Ten a year: a cross wall in a boat's hull, from which the forward half of the boat is lifted.

Origin: centreline at crank height; x starboard, z up, mm.

- Hull inside, half section: (0, −339), (678, −243), (750, 43), (896, 43), then up and out to the deck edge.
- Deck underside: z 503 to x 507, then falling at 38°. Outboard of about x 927 a deck lip takes the top 50.
- Two lifting eyes, 56 wide and 12 thick, stand in the wall's plane at x ±425, down to z 405. Each pulls up with 7.4 kN through plates on both faces, by M12 bolts at 24 either side of its axis, z 355, 280 and 205.
- Cable grommets for 32 mm holes: (−560, 370), (−510, 370). Drain valve, 25 diameter: (0, −313). Socket screws, 4 mm: (−335, 220), (−245, 220).

Damp; the wall is bonded in with paste, and filleted and taped where a hand reaches.

The eyes must pull in the plane of the wall, so the wall should be as thick as they are: 12 mm plywood. Each eye then stands in a notch, 58 mm wide and open at the top, with 1 mm of play round it, and its side plates lie flat on both faces. Six bolts an eye press on the wood with 7,400 / (6 × 12 × 12) = 8.6 MPa.

The panel is flat, so it is cut by laser with its notches and holes, then painted, all but its outer edge and a strip of 50 mm along it on both faces. The char is sanded off the edge, and all this wood stays bare until the wall is in, because the paste that carries the lift into the hull, and the fillets and tape beside it, would only hold to the paint. What they leave uncovered is painted last. Bolt holes are 12.5 mm.

Bonding paste needs room, and a wall cut to the hull's exact outline would scrape it off. I hold the edge back by 3 mm all round. At x ±150 and ±390, nibs 60 mm wide reach to within about 0.2 mm of the hull and right up to the deck, where the notches leave the outer ones 36 mm wide; they set the wall's place and keep the gap, and can be sanded at the dry fit.

CAD program (build123d, mm):

```python
"""Lifting bulkhead, drawn flat: x to starboard, y up from crank height (the boat's z), z aft from its forward face."""

import functools
import math
from build123d import *

ADD, CUT, KEEP = Mode.ADD, Mode.SUBTRACT, Mode.INTERSECT
SIDES = (1, -1)  # starboard, port


def sin(degrees):
    return math.sin(math.radians(degrees))


def cos(degrees):
    return math.cos(math.radians(degrees))


def tan(degrees):
    return math.tan(math.radians(degrees))


def frame(origin, z_dir, x_dir=(1, 0, 0)):
    return Plane(origin=origin, x_dir=x_dir, z_dir=z_dir).location


LENGTH, BEAM = 6900, 2260
RAKE = 16  # the transom leans aft
DECK_Z, DECK_HALF, DECK_END = 535, 476, 4050
FACET_SLOPE = 38
TIP = (0, round(LENGTH - DECK_Z * tan(RAKE)), 470)
CREASE_X, CREASE_Y = 776, 4175  # where the bow facet meets the side facet at the knuckle
KEEL_Z, PAD_HALF, BOTTOM_Z, DEADRISE = -360, 92, -334, 8
HULL_WALL, SHELL_WALL, DRAFT = 8, 6, 2
GLUE_LINE, BOW_NIB_W = 0.2, 500  # at the bow the skin falls away from a square edge, which touches keel and deck, and the paste fills the wedge
BOND_GAP, NIB_W, NIB_XS = 3, 60, (150, 390)  # bonding paste round a bulkhead, and the nibs, sanded at the dry fit, that keep its room
LIP_DEPTH = 50
LIP_T = 5
LIP_GAP = 2
LIP_YS = (-160, 6350)


def bottom_z(x, wall=0):
    """Height of the flat bottom panel, outside or (with the wall) inside."""
    return BOTTOM_Z + (abs(x) - PAD_HALF) * tan(DEADRISE) + wall / cos(DEADRISE)


STATIONS = [
    (-200, KEEL_Z, PAD_HALF, BOTTOM_Z, 907, bottom_z(907), 917, 1123, -78, BEAM / 2 + 3, 70),
    (400, KEEL_Z, PAD_HALF, BOTTOM_Z, 907, bottom_z(907), 917, 1121, -78, BEAM / 2 + 3, 75),
    (1000, KEEL_Z, PAD_HALF, BOTTOM_Z, 895, bottom_z(895), 908, 1104, -72, 1131, 85),
    (1650, KEEL_Z, PAD_HALF, BOTTOM_Z, 860, bottom_z(860), 882, 1066, -55, 1118, 100),
    (2300, KEEL_Z, PAD_HALF, BOTTOM_Z, 800, bottom_z(800), 838, 1008, -22, 1075, 135),  # forebody under the knuckle
    (2950, KEEL_Z, PAD_HALF, BOTTOM_Z, 715, bottom_z(715), 778, 930, 22, 1012, 195),
    (3570, KEEL_Z, PAD_HALF, BOTTOM_Z, 605, bottom_z(605), 700, 826, 72, 922, 265),
    (4175, KEEL_Z, PAD_HALF, BOTTOM_Z, 470, bottom_z(470), 598, 698, 120, 806, 335),
    (4850, KEEL_Z, PAD_HALF, BOTTOM_Z, 300, bottom_z(300), 460, 536, 168, 648, 375),
    (5620, -345, 40, -318, 130, -240, 276, 324, 225, 430, 415),
    (6240, -200, 12, -170, 44, -40, 112, 136, 290, 214, 465),
    (6550, 150, 6, 175, 22, 260, 44, 54, 360, 96, 490),
    (TIP[1], 410, 1.5, 418, 2, 428, 2.6, 3, 440, 5, 515),
]
STEM = 45
HATCHES, HATCH_PITCH, FIRST_SEAM = 5, 800, -100
SEAMS = [FIRST_SEAM + k * HATCH_PITCH for k in range(HATCHES + 1)]
GUTTER_DEPTH = 26
WELL_Z = DECK_Z - GUTTER_DEPTH - SHELL_WALL
EYE_X = 425
EYE_W = 56
EYE_L = 130
TRANSOM = Rot(90 + RAKE, 0, 0)
CORE_T = 22
TRANSOM_T = HULL_WALL + 2 * CORE_T
BED_X = 286
BED_W = 70
PLY = 12
BULKHEADS = [*SEAMS[2:], 5200]
BAY_WALL = BULKHEADS[0] - PLY / 2
GROMMET_D = 32
VENT_HOSE = 23
WAYS = {"power": (-560, 370, 10), "network": (-510, 370, 6), "sender": (470, 400, 6), "vent": (-470, 290, VENT_HOSE), "return": (530, 290, 10), "supply": (590, 290, 14),
        "earth": (480, 290, 6)}  # x, z, d: each line passes a bulkhead in a grommet of its own size
LIMBER_VALVE_D, LIMBER_VALVE_Z = 25, -313  # lets each bay's bilge water aft to the pumps, and none forward
HAND_HOLE = (0, 120, 250)  # x, z, d in the forward bulkhead
BATTERY_X = 330
FORWARD_EYES = [(side * EYE_X, DECK_Z) for side in SIDES]  # x, z in the plane of the third bulkhead; 7.4 kN each with the full payload
CHEEK_BOLTS = [(x * 24, -z) for z in (180, 255, 330) for x in SIDES]
EYE_BOLT_HOLE = 12.5
CORE_FACE = TRANSOM * Pos(0, 0, -TRANSOM_T) * Rot(0, 180, 0)  # the transom's inner face; its x runs to port
BULKHEAD_FACE = frame((0, BAY_WALL, 0), (0, -1, 0))
BED_FACE = frame((BED_X - BED_W / 2, 0, 0), (-1, 0, 0), (0, -1, 0))
BED_BACK = frame((BED_X + BED_W / 2, 0, 0), (1, 0, 0), (0, 1, 0))  # the starboard bed's outer face
UNITS = {
    "Trim pump": (CORE_FACE, (-450, -10), 75),
    "Shift actuator": (BED_BACK, (650, -115), 92),
    "Oil bottle": (CORE_FACE, (190, 290), 52),
    "Blower": (CORE_FACE, (515, 100), 78),
    "Level switch": (BED_FACE, (-860, -250), 32),
    "Bilge fuse box": (BULKHEAD_FACE, (-440, 190), 45),
    "Start isolator": (BULKHEAD_FACE, (BATTERY_X, 290), 50),
    "Service isolator": (BULKHEAD_FACE, (-BATTERY_X, 290), 50),
    "Fuse block": (BULKHEAD_FACE, (-120, 290), 95),
    "Contactor": (BULKHEAD_FACE, (120, 290), 45),
    "Extinguisher": (BULKHEAD_FACE, (0, 435), 175),
    "Fuel filter": (BULKHEAD_FACE, (590, 90), 60),
    "Strainer": (BULKHEAD_FACE, (-580, 90), 80),
    "Coolant bottle": (BULKHEAD_FACE, (-770, 90), 65),
}
PILOT = 2.8
UNIT_BOLT_HOLE = 6.6
BOLTED = {"Extinguisher": 70, "Fuel filter": 100, "Strainer": 120, "Coolant bottle": 100}


def feet(face, bolted=False):
    """The holes, on that face, of the units that are screwed or bolted to it."""
    return [(x + side * half, y) for name, (on, (x, y), half) in UNITS.items() if on is face and (name in BOLTED) == bolted for side in SIDES]


def shifted(points, by):
    return [(p[0] + by[0], p[1] + by[1]) for p in points]


def sized(points, d):
    return [(*p, d) for p in points]


def both(half):
    """An outline from its starboard half."""
    return [*half, *[(-p[0], *p[1:]) for p in half[::-1] if p[0]]]


def outline(points):
    """A face through (u, v) or (u, v, corner radius)."""
    with BuildSketch() as sketch:
        Polygon(*[p[:2] for p in points], align=None)
        for u, v, radius in (p for p in points if len(p) > 2):
            fillet(sketch.vertices().sort_by_distance((u, v, 0))[0], radius)
    return sketch.face()


def block(x, y, z, radius=0, mode=ADD):
    """A box between the given limits, with all edges rounded."""
    (x0, x1), (y0, y1), (z0, z1) = sorted(x), sorted(y), sorted(z)
    box = Solid.make_box(x1 - x0, y1 - y0, z1 - z0, Plane((x0, y0, z0)))
    add(box.fillet(radius, box.edges()) if radius else box, mode=mode)


def drill(holes, z0, z1, place=Location()):
    """Holes (x, y, d) along z."""
    add([Solid.make_cylinder(d / 2, z1 - z0, Plane((x, y, z0))).moved(place) for x, y, d in holes], mode=CUT)


def inset(line, wall):
    """A half section (x, z), from the keel up, moved inward by the wall."""
    ways = [(Vector(b) - Vector(a)).normalized() for a, b in zip(line, line[1:])]
    normals = [Vector(-w.Y, w.X) for w in ways]
    pairs = zip([Vector(-normals[0].X, normals[0].Y), *normals], [*normals, normals[-1]])
    moved = [Vector(p) + (a + b) * (wall / (1 + a.dot(b))) for p, (a, b) in zip(line, pairs)]
    return [(p.X if k else 0, p.Y) for k, p in enumerate(moved)]


def half_section(station, wall):
    y, keel, pad_x, pad_z, chine_x, chine_z, ledge_x, side_x, ledge_z, top_x, top_z = station
    above = [(chine_x, chine_z), (ledge_x, ledge_z), (side_x, ledge_z), (top_x, top_z)]
    if not wall:
        return y, [(0, keel), (0.96 * pad_x, (keel + pad_z) / 2), (pad_x, pad_z), *above]
    if y == TIP[1]:
        return y - STEM, [(0, keel), *[(x / 2, z) for x, z in above]]
    vee = pad_z - pad_x * (chine_z - pad_z) / (chine_x - pad_x)  # the keel pad is solid
    return y, inset([(0, vee), *above], wall)


def faired(halves):
    """A solid along the splines that these half sections control."""
    sections = [[(x, y, z) for x, z in both(half)] for y, half in halves]
    spans = len(sections) - 3
    lines = [Edge.make_bspline(points, [0, 0, 0, *range(spans + 1), spans, spans, spans], 3) for points in zip(*sections)]
    panels = [Face.make_surface_from_curves(a, b) for a, b in zip(lines, [*lines[1:], lines[0]])]
    ends = [Face(Wire.make_polygon(points)) for points in (sections[0], sections[-1])]
    return Solid(Shell(panels + ends)).fix()


@functools.cache
def hull_body(wall=0):
    """What lies within the hull lines and ahead of the transom, less that wall; it runs on up past the deck."""
    with BuildPart() as body:
        add(faired([(y, [*half, (half[-1][0], DECK_Z + 100)]) for y, half in (half_section(station, wall) for station in STATIONS)]))
        split(bisect_by=Plane(TRANSOM).offset(-wall), keep=Keep.BOTTOM)
    return body.part


def facet_z(x):
    return DECK_Z - (abs(x) - DECK_HALF) * tan(FACET_SLOPE)


def roof_planes():
    """The deck, the foredeck and the four facets."""
    tip = Vector(TIP)
    planes = [Plane((0, 0, DECK_Z)), Plane(origin=tip, z_dir=(0, DECK_Z - tip.Z, tip.Y - DECK_END))]
    for side in SIDES:
        corner, crease = Vector(side * DECK_HALF, DECK_END, DECK_Z), Vector(side * CREASE_X, CREASE_Y, facet_z(CREASE_X))
        planes += [Plane(origin=corner, z_dir=(side * sin(FACET_SLOPE), 0, cos(FACET_SLOPE))), Plane(origin=corner, z_dir=(crease - corner).cross(tip - corner) * side)]
    return planes


@functools.cache
def roof(drop=0):
    """What lies under those planes, each lowered by drop."""
    with BuildPart() as wedge:
        block((-BEAM, BEAM), (-500, LENGTH + 200), (-2500, 2 * DECK_Z))
        for plane in roof_planes():
            split(bisect_by=plane.offset(-drop), keep=Keep.BOTTOM)
    return wedge.part


def lip_section(station, out):
    """A face of the lip at a station: upright but for its draft, and that far outside the lip's foot."""
    y, half = half_section(station, HULL_WALL + LIP_GAP)
    low, high = (Vector(x, y, z) for x, z in half[-2:])
    foot = high
    if y < TIP[1] - STEM:
        foot = min((Axis(low, high - low).intersect(plane.offset(-LIP_DEPTH * plane.z_dir.Z)) for plane in roof_planes() if plane.z_dir.X >= 0), key=lambda p: p.Z)
    return y, [(max(foot.X + out + (z - foot.Z) * tan(math.copysign(DRAFT, out)), 1), z) for z in (KEEL_Z, DECK_Z + 100)]


def within_lip(out):
    """What lies inside that face of the lip, along both sides and across the transom."""
    heights = [(x, facet_z(x) - LIP_DEPTH) for x in (-BEAM / 2, -DECK_HALF, DECK_HALF, BEAM / 2)]
    foot = [Vector(x, (HULL_WALL + LIP_GAP) / cos(RAKE) - z * tan(RAKE) - out, z) for x, z in heights]
    up = Vector(0, -tan(math.copysign(DRAFT, out)), 1)
    with BuildPart() as room:
        add(faired([lip_section(station, out) for station in STATIONS]))
        for a, b in zip(foot, foot[1:]):
            split(bisect_by=Plane(origin=a, z_dir=up.cross(b - a)))
    return room.part


@functools.cache
def lip_band():
    """The room along both knuckles and the transom that the lip and its glue take."""
    with BuildPart() as band:
        block((-BEAM, BEAM), LIP_YS, (KEEL_Z + 100, DECK_Z + 50))
        add(roof(2), mode=KEEP)
        add(roof().moved(Pos(0, 0, -LIP_DEPTH)), mode=CUT)
        add(within_lip(-LIP_T), mode=CUT)
    return band.part


BULKHEAD_WAYS = [list(WAYS.values()), [WAYS["power"], WAYS["network"]], [WAYS["power"], WAYS["network"]], [], []]
SOCKET_AT, SOCKET_HALF = (-290, 220), 45
SOCKET_HOLES = sized([(SOCKET_AT[0] + side * SOCKET_HALF, SOCKET_AT[1]) for side in SIDES], PILOT)
CHEEK_HOLES = sized([hole for at in FORWARD_EYES for hole in shifted(CHEEK_BOLTS, at)], EYE_BOLT_HOLE)
UNIT_HOLES = sized(feet(BULKHEAD_FACE), PILOT) + sized(feet(BULKHEAD_FACE, bolted=True), UNIT_BOLT_HOLE)
BULKHEAD_HOLES = [*[[(0, LIMBER_VALVE_Z, LIMBER_VALVE_D + 0.2), *holes] for holes in (UNIT_HOLES, [], CHEEK_HOLES + SOCKET_HOLES, [HAND_HOLE, *SOCKET_HOLES])],
                  []]  # the forepeak stays sealed, for buoyancy
k = 2

face = Plane.XZ.offset(-BULKHEADS[k] - PLY / 2)
with BuildPart() as room:
    add(hull_body(HULL_WALL))
    add(roof(SHELL_WALL), mode=KEEP)
    add(lip_band(), mode=CUT)
    if BULKHEADS[k] in SEAMS:
        split(bisect_by=Plane.XY.offset(WELL_Z + GLUE_LINE), keep=Keep.BOTTOM)
    split(bisect_by=face)
cut = face.to_local_coords(room.faces().filter_by(Plane.XZ).sort_by(Axis.Y)[-1])
corners = [(e.position_at(0).X, e.position_at(0).Y) for e in cut.outer_wire().order_edges()]
with BuildPart() as panel:
    with BuildSketch():
        add(outline(corners))
        if BULKHEADS[k] in SEAMS:
            offset(amount=-GLUE_LINE, kind=Kind.INTERSECTION)
            with Locations([(side * x, 0) for x in NIB_XS for side in SIDES]):
                Rectangle(NIB_W, BEAM, mode=KEEP)
        else:
            Rectangle(BOW_NIB_W, BEAM, mode=KEEP)
        add(offset(outline(corners), -BOND_GAP, kind=Kind.INTERSECTION, mode=Mode.PRIVATE))
        if k == 2:
            with Locations(FORWARD_EYES):
                Rectangle(EYE_W + 2, 2 * EYE_L + 2, mode=CUT)
    extrude(amount=PLY, dir=(0, 0, 1))
    if holes := [(x, z, GROMMET_D) for x, z, _ in BULKHEAD_WAYS[k]] + BULKHEAD_HOLES[k]:
        drill(holes, 0, PLY)

result = panel.part
```
